A greased worm box turns an antenna scanner's table through an upright pinion shaft. Its top must close the box and carry the shaft's upper bearing and seal. Datum: shaft axis at the box's top face.

- Box: x ±62 mm, y -58 to 100, with a 106 mm round opening on the axis.
- Bearing 42 x 12 mm, starting 3 mm below the face, free to float axially. Above it, a 30 x 5 mm lip seal on the 20 mm shaft.
- M6 bolts pass through to the base at (±50, -46) and (±55, 24). The box shifts up to 0.5 mm round them while the gears are set.
- M5 threads in the box at (±55, -26) and (±30, 92).
- The pinion starts 17 mm above the face. A gear of 183 mm tip radius about (0, -216) turns 18 mm above it.
- Sideways bearing load: 2.7 kN.
- Five a year.

The lid has to fit under a moving gear, so height decides most of it. It is 16 mm thick, 2 mm below the gear. The M6 heads at y = -46 lie under the teeth, so they sink into 6.5 mm counterbores.

A 105.9 mm spigot, 3 mm deep, centres the lid in the box's opening. It also gives the bearing pocket its depth: 12.3 mm for a 12 mm bearing, which leaves 0.3 mm of float. Above the pocket a 30 mm bore takes the seal. The load presses the pocket with 2,700 / (42 x 12) = 5.4 MPa, which 6061 carries easily.

The M6 bolts get 7 mm holes, so they allow the 0.5 mm shift each way. The M5 screws hold lid to box and keep normal clearance. One milled block gives spigot, pocket and seal bore on a common axis without a pattern. It is anodised.

The model, in CadQuery:

```python
"""Worm box lid."""

import cadquery as cq


def both_sides(*points):
    return [(side * a, b) for a, b in points for side in (-1, 1)]


CLEAR = {2.5: 2.9, 3: 3.4, 4: 4.5, 5: 5.5, 6: 6.6, 8: 9, 10: 11, 12: 13.5}
HEAD = {2.5: 4.5, 3: 5.5, 4: 7, 5: 8.5, 6: 10, 8: 13, 10: 16, 12: 18}
LEAD_IN = 0.5
WIDE_PLAY = 0.1
BOX_X = 62
BOX_Y = (-58, 100)
BOX_ROOM = 106
LID_T = 16
LID_SPIGOT = 3
BOX_BOLTS, BOX_BOLT_HOLE, LID_SCREWS = both_sides((50, -46), (55, 24)), 7, both_sides((55, -26), (30, 92))
SHAFT_BEARING = (20, 42, 12)
SHAFT_SEAL = (20, 30, 5)

plate = (
    cq.Workplane("XY")
    .center(0, sum(BOX_Y) / 2)
    .rect(2 * BOX_X, BOX_Y[1] - BOX_Y[0])
    .extrude(LID_T)
    .edges("|Z")
    .fillet(4)
)
spigot = (
    cq.Workplane("XY", origin=(0, 0, -LID_SPIGOT))
    .circle((BOX_ROOM - WIDE_PLAY) / 2)
    .extrude(LID_SPIGOT + 1)
)

result = (
    plate.union(spigot)
    .faces("<Z")
    .workplane(origin=(0, 0, 0))
    .hole(SHAFT_BEARING[1], SHAFT_BEARING[2] + 0.3)  # the floating bearing
    .faces("<Z")
    .edges()
    .chamfer(LEAD_IN)
    .faces(">Z")
    .workplane(origin=(0, 0, 0))
    .hole(SHAFT_SEAL[1])
    .faces(">Z")
    .edges("%CIRCLE")
    .edges(cq.selectors.RadiusNthSelector(-1))
    .chamfer(LEAD_IN)
    .faces(">Z")
    .workplane(origin=(0, 0, 0))
    .pushPoints(BOX_BOLTS)
    .cboreHole(BOX_BOLT_HOLE, HEAD[6] + 1, 6 + 0.5)
    .faces(">Z")
    .workplane(origin=(0, 0, 0))
    .pushPoints(LID_SCREWS)
    .cboreHole(CLEAR[5], HEAD[5] + 1, 5 + 0.5)
)
```
